A toothed belt pulls a gantry slide with up to 35 N, and this small piece carries the belt where it is fixed to the slide. The slide offers a flat edge 8 mm wide; taking its middle line as datum, the belt's centre runs parallel to it, 11.5 mm to one side, with its smooth back 3 mm above the edge. The belt is 6 mm wide with 2 mm tooth pitch, and a toothed clamp presses it down from above. Two axes use the same joint, so 300 pieces are needed a year.

The belt's height sets the thickness: 3 mm of sheet lifts its back from the slide's edge to its natural line, so the belt runs straight through the joint. A plain blank is enough, laser-cut from 5052 aluminium.

It is 24 mm long, which puts 12 teeth under the clamp; at 35 N each carries about 3 N. It reaches 15.5 mm from the datum, 1 mm past the belt's outer edge, and 5 mm the other way.

Two 3.4 mm holes, 8 mm apart, stand on the datum line. The M3 screws go through clamp and tab into the slide, so the same pair grips the belt and holds the tab. The belt's offset turns the joint with 35 x 11.5 = 400 N mm, which the two screws take as 50 N each. With no bends or countersinks, the blank fits either axis and either way up.

The model, in OpenSCAD:

```openscad
// Belt tab.

$fn = 96;

eps = 0.1;

function row(count, pitch) = [for (k = [0 : count - 1]) (k - (count - 1) / 2) * pitch];

clearance = 3.4;  // M3
belt_w = 6;
tab_thick = 3;
clamp_l = 24;
clamp_holes = row(2, 8);
belt_offset = 11.5;

module opening(xs, ys, corner) {
    offset(r = corner)
        offset(delta = -corner)
            translate([xs[0], ys[0]])
                square([xs[1] - xs[0], ys[1] - ys[0]]);
}

module plate() {
    difference() {
        linear_extrude(height = tab_thick)
            opening([-clamp_l / 2, clamp_l / 2], [-5, belt_offset + belt_w / 2 + 1], 1);

        for (x = clamp_holes)
            translate([x, 0, -eps])
                cylinder(d = clearance, h = tab_thick + 2 * eps);
    }
}

plate();
```
